Insulating panels hang in front of live parts at up to 17 kV, and crews lift them off with a stick. I need the rod they hang from, seven per cabinet and 2,800 a year.

Zero is the middle of the bay. Four upright insulating boards, 4.76 mm thick, stand at ±120 and ±360 mm, with one phase in each space between them. The rod crosses all four, and they will be routed to suit your section. It is glued to the inner boards. In most bays the outer two only have open notches for it, so it must reach safely past them; the nearest steel wall is 468 mm from zero.

Panels hang by hooks with a 14 mm slot, which must drop on easily from any angle. The worst load is one panel of 40 N in the middle of the centre span. Damp and dust settle on everything in there.

The rod bridges all three phases, so it can't be metal. Pultruded glass-reinforced plastic insulates, and its fibres run lengthwise, the way the rod bends.

A round section lets a hook settle at any angle. At 12.7 mm it leaves 1.3 mm of play in the 14 mm slot. The load is light: 40 N in the middle of a 240 mm span gives 2.4 N m, and with a section modulus of 201 mm³ that is 12 MPa.

It is 756 mm long. Each end passes the outer board by over 15 mm, so it stays supported there, and stops 90 mm short of the nearest wall. It is sawn straight to length, and both cut ends are then sealed with epoxy varnish, because bare fibre ends would draw damp into the rod. Without holes or grooves there is nowhere for wet dirt to collect.

The part in CadQuery (millimetres):

```python
"""Hanger rod."""

import cadquery as cq

HANGER_D = 12.7
SPREADER_HALF = 378

result = cq.Workplane("YZ").circle(HANGER_D / 2).extrude(SPREADER_HALF, both=True)
```
